In a prosthetic digit a link bends the middle joint as the knuckle bends. Its rear end needs a fixed point in the hand, close to the knuckle; this bracket provides it.

Datum: knuckle axis, x forward, z toward the back of the hand.
- It sits on a 4.34 mm bush that turns in it with the digit.
- It holds a 2 mm dowel, 8 mm long, at (5, 1.8). A link 1.5 mm thick turns on the dowel's middle.
- Round the bush, inside the bracket, lies a spring 5.9 mm in diameter and 5.8 mm long. Its rear leg pushes up, 2.65 mm above the axis and reaching 7.5 mm back.
- The hand has a pocket for it, 8.4 mm wide, from z = -3.5 to 4.25, reaching 11.3 mm behind the axis. The digit leaves 8.4 mm between its leaves.
- The link pulls with up to 470 N and turns the bracket with up to 2.1 N m.
- Five per hand: 2000 a year.

I fold it from 1 mm stainless sheet: two equal sides joined by a web on top. That leaves 6 mm inside for the spring and supports the dowel on both sides of the link. After folding, both sides are drilled and reamed in line, 4.4 mm for the bush and 1.98 mm to grip the dowel.

The tail takes the turning moment. It reaches 11 mm back, so 2.1 N m puts about 190 N on its end, and it fills the pocket with 0.2 mm of play in height. The web starts 4.5 mm behind the axis, clear of the coil, and its underside at z = 3.25 catches the spring's leg.

Round the bush the sides are rings of 3.5 mm radius. There the section modulus is 12.3 mm³ for both, so the stress is 170 MPa. 304 yields at about 210, which makes this the place to prove by test. A bevel at the tail's lower corner helps it into the pocket.

The part in FreeCAD (millimetres):

```python
"""Stirrup. Sits on the knuckle's bush with its tail in the shell; its nose holds the link, and its web the spring's rear leg"""

from math import acos, degrees, sqrt
import FreeCAD as App
import Part
from FreeCAD import Vector

CRANK = Vector(5, 0, 1.8)  # the stirrup's pin, ahead of and above the knuckle
LINK_PIN_SEAT = 1.98
STIRRUP = 1
STIRRUP_WIDTH = 8
STIRRUP_BORE = 4.4
STIRRUP_RING = 3.5
STIRRUP_NOSE = 2.3
TAIL_LENGTH, TAIL_UP, TAIL_DOWN, WEB_LENGTH = 11, 2.25, 3.3, 6.5
SIDES = (1, -1)


def lobed(radius, centre, small):
    """A circle about the origin and a smaller one about centre, joined by their tangents."""
    turn = degrees(acos((radius - small) / centre.Length))
    along = Vector(centre).normalize()
    left, right = (App.Rotation(Vector(0, -1, 0), side * turn).multVec(along) for side in SIDES)
    return Part.Face(Part.Wire([
        Part.Arc(left * radius, along * -radius, right * radius).toShape(),
        Part.makeLine(right * radius, centre + right * small),
        Part.Arc(centre + right * small, centre + along * small, centre + left * small).toShape(),
        Part.makeLine(centre + left * small, left * radius),
    ]))


def stirrup_side():
    thickness = Vector(0, STIRRUP, 0)
    tail = Part.Face(Part.makePolygon([
        Vector(0, 0, TAIL_UP),
        Vector(-TAIL_LENGTH, 0, TAIL_UP),
        Vector(-TAIL_LENGTH, 0, -TAIL_DOWN + STIRRUP),
        Vector(-TAIL_LENGTH + STIRRUP, 0, -TAIL_DOWN),
        Vector(0, 0, -TAIL_DOWN),
        Vector(0, 0, TAIL_UP),
    ]))
    lobe = lobed(STIRRUP_RING, CRANK, STIRRUP_NOSE)
    return lobe.extrude(thickness).fuse(tail.extrude(thickness))


def arch(radius):
    """The upper half of a slot across the tail, as long as the web."""
    centre = STIRRUP_WIDTH / 2 - 2 * STIRRUP
    slant = radius / sqrt(2)

    def point(y, z):
        return Vector(-TAIL_LENGTH, y, TAIL_UP + z)

    profile = Part.Wire([
        Part.Arc(point(centre + radius, 0), point(centre + slant, slant), point(centre, radius)).toShape(),
        Part.makeLine(point(centre, radius), point(-centre, radius)),
        Part.Arc(point(-centre, radius), point(-centre - slant, slant), point(-centre - radius, 0)).toShape(),
        Part.makeLine(point(-centre - radius, 0), point(centre + radius, 0)),
    ])
    return Part.Face(profile).extrude(Vector(WEB_LENGTH, 0, 0))


def bore(centre, diameter):
    start = centre - Vector(0, STIRRUP_WIDTH, 0)
    return Part.makeCylinder(diameter / 2, 2 * STIRRUP_WIDTH, start, Vector(0, 1, 0))


side = stirrup_side()
near = side.translated(Vector(0, -STIRRUP_WIDTH / 2, 0))
far = side.translated(Vector(0, STIRRUP_WIDTH / 2 - STIRRUP, 0))
web = arch(2 * STIRRUP).cut(arch(STIRRUP))

stirrup = near.multiFuse([far, web])
stirrup = stirrup.cut(bore(Vector(0, 0, 0), STIRRUP_BORE))
stirrup = stirrup.cut(bore(CRANK, LINK_PIN_SEAT))

result = stirrup.removeSplitter()
Part.show(result)
```
